We need the long side member of a robot station's floor frame, 200 a year. The frame is 1,700 mm long and 460 mm wide outside. Measure along the member from its middle.

- It rests on two cross beams, from 700 to 850 mm on each side of the middle. Their tops lie 100 mm below the deck plate, which it supports.
- End members, 60 mm wide and 100 mm high, close the frame at its corners.
- A bar that carries the robot's mast is joined to its inner face, 170 mm from the frame's centreline, from -140 to +420 mm.
- A thin guard hangs below it at -660, 0 and +660 mm.

With the arm stretched sideways, the mast presses on it with 5.5 kN, centred at +140 mm. It stands indoors, in cardboard dust.

Beams and deck plate leave 100 mm of height, and the mast's bar leaves 60 mm of width. A 60 x 100 mm hollow section with a 5 mm wall fills that space. It is S235, because the frame is welded.

Over the 1,400 mm between the beams, 5.5 kN at +140 mm gives 5.5 x 0.56 x 0.84 / 1.4 = 1.85 kN m. The section modulus is about 37,000 mm³, so the stress is 50 MPa, about a fifth of yield.

Both ends are sawn at 45°. The long side measures 1,700 mm and the inner side 1,580 mm. Mitres close the tubes at the corners, so there are no open ends to cap and no dust gets in.

Three M5 threads in the lower wall take the guard's screws. The 5 mm wall gives them six turns, enough for a light sheet. The powder coat is masked there.

CAD program (CadQuery, mm):

```python
"""Deck rail. It runs along z, with z = 0 at its middle, y up and its outer side toward +x."""

import cadquery as cq

FRONT, REAR = -950, 750  # ends of the floor frame; only the length between them counts here
DECK_RAIL_W = 60
DECK_H = 100
DECK_WALL = 5
DECK_R = 7
GUARD_SCREWS = (-660, 0, 660)


def box_tube(w, h, wall, r, length):
    """A hollow section along z, about its middle."""
    outer = cq.Workplane("XY").box(w, h, length).edges("|Z").fillet(r)
    inner = cq.Workplane("XY").box(w - 2 * wall, h - 2 * wall, length).edges("|Z").fillet(r - wall)
    return outer.cut(inner)


def make_deck_tube(length):
    """A tube with mitred ends, full length on its outer side."""
    w = DECK_RAIL_W
    long_end, short_end = (length + w) / 2, (length - 3 * w) / 2  # mitre lines at x = w and x = -w
    mitres = (
        cq.Workplane("XZ")
        .polyline([(-w, -short_end), (w, -long_end), (w, long_end), (-w, short_end)])
        .close()
        .extrude(DECK_H, both=True)
    )
    return box_tube(w, DECK_H, DECK_WALL, DECK_R, length + w).intersect(mitres)


rail = make_deck_tube(REAR - FRONT)

result = (
    rail.copyWorkplane(cq.Workplane("XZ", origin=(0, -DECK_H / 2, 0)))
    .pushPoints([(0, z) for z in GUARD_SCREWS])
    .hole(5, DECK_WALL)
)
```
